Two cameras sit in a robot's hollow steel mast, behind a plastic housing on its front. We need the bracket inside that holds the housing and aims one camera at the floor. y is measured back from the mast's front face, heights from the colour camera's lens axis, x from the centreline.

- Mast skin: 225 mm wide, 1.5 mm thick, front corners of 28 mm outside radius. Its front has a window 118 mm wide, from height -80 to +22, for the bosses and cameras. Its back is open until a cover is screwed on.
- Housing: four bosses with M3 threads end at y = 14, at x = ±44, heights -21 and +12.
- Colour camera: fixed to the housing. At y = 14 it fills x ±19, heights -16 to +10.
- Depth camera: 60 g, looks forward and 45° down. Its mounting face has M3 threads at x = ±12, y = 6.2, height -64.6, and slopes down toward the front.
- The screen head's neck comes down to height +29.

Sills shake it daily. 300 a year.

The bosses all end in one plane, so the base is a flat plate at y = 14. It is 213.8 mm wide, which brings its ends against the inside of the mast's front corners. There it is welded, with no brackets of its own. It runs from -30 to +24, which leaves 5 mm under the neck. Four 3.4 mm holes take the housing's screws from behind.

A 48 x 32 mm window clears the colour camera by 3 mm above and below and 5 mm at the sides.

For the depth camera a tongue, 38 mm wide, runs down from the plate and bends forward at 45°. The bend sets the viewing angle, so nothing needs adjusting, and two 3.4 mm holes meet the camera's threads. The tongue hangs 28 mm below the plate, then slopes for 17 mm. If a sill jolts the 60 g camera with ten times its weight, that is 6 N on a lever of 45 mm at most, or about 11 MPa in the 38 x 2 mm section, which is little for steel.

Plate and tongue are one piece of 2 mm steel sheet, laser-cut and bent once, then coated with the mast.

The model, in CadQuery:

```python
"""Camera carrier. Drawn where it stands: y from the mast's front face, z from the joint between mast and head, 79 above the colour camera's lens axis. Its tongue aims the depth camera at the floor."""

import math

import cadquery as cq

MAST_W = 225
MAST_T = 1.5
MAST_FRONT_R = 28
RIB_T = 2
NECK = 1005  # joint between the steel mast and the head
EYE_T = 2.5
LENS_Z = 926
HOOD_Z0 = 846
HOOD_OUT = 18
EYE_BOSSES = [(x, z) for x in (-44, 44) for z in (905, 938)]
CARRIER_Y = 14
DEPTH_H = 16
DEPTH_SCREW_X = 12
DEPTH_SCREW_W = 17
DEPTH_SCREWS = [(s * DEPTH_SCREW_X, 0) for s in (-1, 1)]
CLEAR = {3: 3.4, 4: 4.5, 5: 5.5, 6: 6.6, 8: 9}  # ISO 273 medium

HOOD_FACE = cq.Plane(
    origin=(0, -EYE_T - HOOD_OUT / 2, HOOD_Z0 + HOOD_OUT / 2 - NECK), xDir=(1, 0, 0), normal=(0, 1, 1)
)  # its normal points into the mast
DEPTH_SEAT = cq.Plane(
    origin=HOOD_FACE.toWorldCoords((0, DEPTH_H / 2, DEPTH_SCREW_W)), xDir=(1, 0, 0), normal=HOOD_FACE.yDir
)

x = MAST_W / 2 - MAST_FRONT_R + ((MAST_FRONT_R - MAST_T) ** 2 - (MAST_FRONT_R - CARRIER_Y) ** 2) ** 0.5 - 0.1
y = CARRIER_Y + RIB_T
z = LENS_Z - NECK
tip = HOOD_FACE.toWorldCoords((0, DEPTH_H / 2 + RIB_T, DEPTH_SCREW_W - 5.5))

# plate, with a window for the colour camera
front = cq.Workplane("XZ", origin=(0, y, 0))
plate = front.center(0, z - 3).rect(2 * x, 54).extrude(RIB_T)
window = front.center(0, z - 3).rect(48, 32).extrude(RIB_T).edges("|Y").fillet(4)
eye_holes = front.pushPoints([(u, v - NECK) for u, v in EYE_BOSSES]).circle(CLEAR[3] / 2).extrude(RIB_T)
plate = plate.cut(window).cut(eye_holes)

# tongue, folded 45 degrees out of the plate
bend = tip.z + y - tip.y
inner_bend = bend + RIB_T * math.tan(math.radians(22.5))
slant = RIB_T / math.sqrt(2)
tongue = (
    cq.Workplane("YZ", origin=(-DEPTH_SCREW_X - 7, 0, 0))
    .polyline(
        [
            (tip.y, tip.z),
            (y, bend),
            (y, z - 30),
            (CARRIER_Y, z - 30),
            (CARRIER_Y, inner_bend),
            (tip.y - slant, tip.z + slant),
        ]
    )
    .close()
    .extrude(2 * (DEPTH_SCREW_X + 7))
    .edges(cq.selectors.NearestToPointSelector((0, y, bend)))
    .fillet(2 * RIB_T)
    .edges(cq.selectors.NearestToPointSelector((0, CARRIER_Y, inner_bend)))
    .fillet(RIB_T)
)
depth_holes = cq.Workplane(DEPTH_SEAT).pushPoints(DEPTH_SCREWS).circle(CLEAR[3] / 2).extrude(RIB_T)

result = plate.union(tongue).cut(depth_holes)
```
